Please design the bottom half of a single-use, clear 90 mm culture dish. It holds 15 to 25 mL of water-based gel, with 25 mL no deeper than 5 mm, and is read through the floor, so the middle 70 mm stays free of marks.

Heights are from the bench, diameters about the dish's axis. A loose lid rests on the top edge at 13.3 mm, on three narrow supports that can land anywhere round it and reach from 84.4 to 89.6 mm diameter. The edge must be 88.5 mm outside. The lid's skirt, 91 mm inside, hangs down to 7.35 mm and must not hook far under that edge.

In a stack, the dish stands on the flat lid below, inside a raised ring 84 mm in inside diameter at its root and 0.5 mm high, its inner flank leaning outward 15°. It must not slide out or suck down. The load from above is 7 N. Keep it under 8 g. It is gamma sterilised and used at 2 to 50 °C. We need 20 million a year.

A clear, light cup in these numbers means injection moulded medical polystyrene. Floor and wall are 0.75 mm; at 0.9 mm the piece would gain about 1.4 g and pass 8 g. The floor's 57 cm² puts 25 mL at 4.4 mm deep.

The wall drafts 3° so that it leaves the mould, and ends in a rim 0.9 mm wide. That bead stiffens the edge and gives the lid's supports a flat about 0.5 mm wide. It stands out only slightly, so the skirt finds little to hook under.

A foot ring 83.2 mm outside fits the 84 mm ring with about 0.4 mm a side. It is 1 mm high, twice the ring, and has three 11 mm gaps, so air passes over the ring and under the floor. Its tip has only 0.1 mm radii, so the ring's flank still holds it if it sits a little high.

The gate sits on a pad in one gap, 0.15 mm short of the foot's plane. A scar there neither rocks the dish nor enters the viewed floor.

The part in build123d (millimetres):

```python
"""Base. Stands on its foot at z = 0."""

from math import cos, radians, sin, tan
from build123d import *

WALL = 0.75  # floor and wall
INSIDE_R = 0.3
EDGE_R = 0.2  # handled edges, and the roots of foot and gate pad
CREST_R = 0.1  # tip of the foot, small so that its flank meets that of the ring on the lid below
BASE_D = 88.5  # over the rim
BASE_H = 13.3
BASE_DRAFT = 3
HEEL_R = 1
RIM_W = 0.9  # a slight bead: it stiffens the wall, and the skirt can't swing far under it
RIM_H = 1.4
RIM_BEVEL = 0.5  # height of the slope under it
RING_D = 84  # inside, at the root
STACK_PLAY = 0.4  # a side
FOOT_D = RING_D - 2 * STACK_PLAY  # outside, at the root
FOOT_W = 0.6
FOOT_H = 1
FOOT_DRAFT = 3
GAPS = 3  # air passes under the floor
GAP_W = 11
GAP_ANGLE = -90
PAD_D = 1.6
PAD_DRAFT = 15
VESTIGE = 0.15  # room for the gate's scar: the pad is so much shorter than the foot beside it
BASE_GATE = ((FOOT_D - PAD_D) / 2, GAP_ANGLE - 360 / GAPS)  # in a rear gap of the foot


def lean(height, angle):
    """How far a drafted face moves sideways over that height."""
    return height * tan(radians(angle))


def polar(radius, angle, z):
    """The point at that radius, angle and height."""
    return Vector(radius * cos(radians(angle)), radius * sin(radians(angle)), z)


def ridge(r, z, width, height, draft):
    """The corners of a drafted ring's section, from its inner root outward."""
    inset = lean(abs(height), draft)
    return [(r, z), (r + inset, z + height), (r + width - inset, z + height), (r + width, z)]


def corners(sketch, *points):
    """The sketch's corners at those points."""
    return [sketch.vertices().sort_by_distance(point)[0] for point in points]


def bore(z):
    return BASE_D / 2 - RIM_W - lean(BASE_H - z, BASE_DRAFT)

floor, rim, neck = FOOT_H + WALL, BASE_H - RIM_H + RIM_BEVEL, BASE_H - RIM_H
heel, cove = (bore(FOOT_H) + WALL, FOOT_H), (bore(floor), floor)
under_rim = [(bore(neck) + WALL, neck), (bore(rim) + RIM_W, rim)]
lip = [(BASE_D / 2, BASE_H), (bore(BASE_H), BASE_H)]
foot = ridge(FOOT_D / 2 - FOOT_W, FOOT_H, FOOT_W, -FOOT_H, FOOT_DRAFT)
with BuildPart() as base:
    # Floor, foot ring, wall and rim
    with BuildSketch(Plane.XZ) as cup:
        Polygon((0, FOOT_H), *foot, heel, *under_rim, *lip, cove, (0, floor), align=None)
        fillet(corners(cup, heel, *under_rim), HEEL_R)
        fillet(corners(cup, cove), INSIDE_R)
        fillet(corners(cup, *lip, foot[0], foot[3]), EDGE_R)
        fillet(corners(cup, foot[1], foot[2]), CREST_R)
    revolve(axis=Axis.Z)
    # Gaps in the foot ring
    with BuildSketch(Plane.XY.offset(FOOT_H)):
        with PolarLocations(FOOT_D / 2, GAPS, start_angle=GAP_ANGLE):
            Rectangle(GAP_W, GAP_W)
    extrude(amount=-FOOT_H, taper=-FOOT_DRAFT, mode=Mode.SUBTRACT)
    # Gate pad
    with BuildSketch(Plane(polar(*BASE_GATE, FOOT_H), z_dir=(0, 0, -1))):
        Circle(PAD_D / 2)
    extrude(amount=FOOT_H - VESTIGE, taper=PAD_DRAFT)
    fillet(base.edges(Select.LAST).group_by(Axis.Z)[-1], EDGE_R)

result = base.part
```
